Where one boom section slides out of another, the outer one's mouth tends to spread. This part ties its two webs together across the top.

- The outer section is a steel box, 380 mm wide, with a 6 mm roof. A 15 mm cheek on each web rises 15 mm above the roof.
- Take the datum on the boom's middle line, 100 mm behind the mouth. Sliding pads under the roof are held by four M10 hexagon bolts at 50 mm ahead and behind, and 102 mm to each side. Their heads stand on the roof and must stay reachable with a socket.
- Slewing presses one web outward with up to 16 kN.
- Weather and paint mist reach it.
- Make 30 a year.

A flat S355 plate between the cheeks does the job: 380 mm across, 180 mm along the boom and 10 mm thick. It is laser-cut and welded to the roof and both cheeks. The cheeks rise 15 mm, so 5 mm of each remains above the plate for a fillet weld.

The bolt heads must bear on the roof, not on the strap, or these pads would need longer bolts than the rest. Each therefore stands in a 32 mm hole, which leaves room for a socket round its 16 mm hexagon.

Two holes lie side by side across the pull, so the weakest section is (180 − 64) × 10 = 1,160 mm². The full 16 kN gives 14 MPa there. The strap ends 10 mm behind the mouth.

The part in build123d (millimetres):

```python
"""Collar strap."""

from build123d import *

BOTH = (-1, 1)  # near side, far side
ON_BASE = (Align.CENTER, Align.CENTER, Align.MIN)
LIGHT = 10
GAP = 0.5  # play left at a sliding pad
SLIDE_GAP = 20
SECTIONS = {"base": (380, 440, -150, 8140), "mid": (328, 388, 80, 8400), "fly": (276, 336, 800, 8766)}  # wide, deep, from, to
BASE_Y, MID_Y, FLY_Y = (SECTIONS[s][0] / 2 for s in SECTIONS)
PAD = (180, 76, SLIDE_GAP - GAP)
PAD_HOLES = [(-50, 0), (50, 0)]
PAD_BOLT_WAY = 32
PAD_IN = 62


def on(place, points, z=0):
    return [place * Pos(x, y, z) for x, y in points]


def drill(points, d, plane=Plane.XY, depth=None):
    with Locations(*on(Location(plane), points)):
        Hole(d / 2, depth)


with BuildPart() as strap:
    Box(PAD[0], 2 * BASE_Y, LIGHT, align=ON_BASE)
    drill([(x, hand * (MID_Y - PAD_IN)) for x, _ in PAD_HOLES for hand in BOTH], PAD_BOLT_WAY)

result = strap.part
```
